A mower charges at 32 V and 1 A through two of these, each touched by a flat plate on the station's tongue.

Take the fixing screw's centre, on the plastic seat, as datum. The screw is 2.9 mm and also clamps a ring terminal on top. The seat supports the part up to 16 mm ahead, between ribs 12.4 mm apart; further on there is free space below. The plate comes from the front and stops 39 mm ahead. It is 24 mm high with its middle 22 mm below the seat, and can be 8 mm higher or lower. At the stop we want 5 to 12 N of pressure. It docks several times a day in rain and dust, and the yearly need is 40,000.

A single bent leaf can be terminal, spring and contact in one, with no joint between them to corrode. I stamp it from phosphor bronze, 0.5 mm thick and 12 wide, in a progressive die, and plate it with gold over nickel so that rain doesn't build up a film.

The leaf runs flat to 33 mm ahead of the screw, bends down by 60 degrees into a leg 20 mm long, and ends in a rounded crown 45.5 mm ahead and 19.3 below the seat. That height lies on the plate wherever it stands. At the crown the leaf turns back by another 62 degrees, so a plate that slides up or down can't catch its edge.

The leg leans forward by 30 degrees because the leaf turns as it is pushed. A steeper leg, 18 mm long and bent down by 72 degrees from a flat of 39 mm, would be pushed back by 8 mm. At about 1.2 N/mm that would give 9.6 N, but such a leg leans forward by only 18 degrees and stands upright after some 6 mm. From there the plate's upper edge would bear on it, well above the crown. At the stop, with the plate at its middle height, the leaf would have turned by about 0.5 rad over its free 23 mm. With a stiffness of 110,000 × 0.125 = 13,750 N mm² that takes 13,750 × 0.5 / 23 = 299 N mm. The plate's edge would press square to the leg, which by then leans back by about 11 degrees, so the mean lever would be only about 6 mm and the pressure some 50 N, four times the most that we want. On a section of 0.5 mm³ it would be 598 MPa or 0.54% strain, close to where spring-hard bronze stays bent.

With the 30 degree lean the crown is pushed back by 6.5 mm. The leg turns by about 20 of its 30 degrees, so the crown stays in front, and it sinks to about 23 mm below the seat, still on the plate at every height. The pressure is about 7.5 N, and the moment 7.5 × 23.4 = 176 N mm, so 351 MPa or 0.32% strain, which spring-hard bronze takes repeatedly. Between the screw and the edge of its support the leaf lifts a little, which takes off about 1 N and still leaves more than the 5 N that we need.

CAD program (CadQuery, mm):

```python
"""Charging contact."""

import math
import cadquery as cq

SMALL_CLEAR = 3.3
CONTACT_W = 12
CONTACT_T = 0.5
CONTACT_R = 2
CONTACT_LEGS = [(6, 33), (-60, 20), (-62, 7)]  # a leaf that hangs down ahead of the plastic seat, and still leans forward at the stop: (tail behind the screw, flat ahead of it), then (bend, flat after it)


def bend_step(radius, start, end):
    """The step across a bend, from one heading to another."""
    a, b = math.radians(start), math.radians(end)
    return (radius * (math.sin(a) - math.sin(b)), radius * (math.cos(b) - math.cos(a)))


(tail, flat), *bends = CONTACT_LEGS

# Along the outside of the bends
profile = cq.Workplane("XZ").moveTo(-tail, CONTACT_T).lineTo(flat, CONTACT_T)
heading = 0
for angle, length in bends:
    step = bend_step(CONTACT_R + CONTACT_T, heading, heading + angle)
    heading += angle
    profile = profile.tangentArcPoint(step).polarLine(length, heading)

# Across the tip and back along the inside
profile = profile.polarLine(CONTACT_T, heading - 90)
for angle, length in reversed(bends):
    step = bend_step(CONTACT_R, heading, heading - angle)
    profile = profile.polarLine(-length, heading).tangentArcPoint(step)
    heading -= angle

contact = profile.lineTo(-tail, 0).close().extrude(CONTACT_W / 2, both=True)
contact = contact.cut(cq.Workplane("XY").circle(SMALL_CLEAR / 2).extrude(CONTACT_T))

result = contact
```
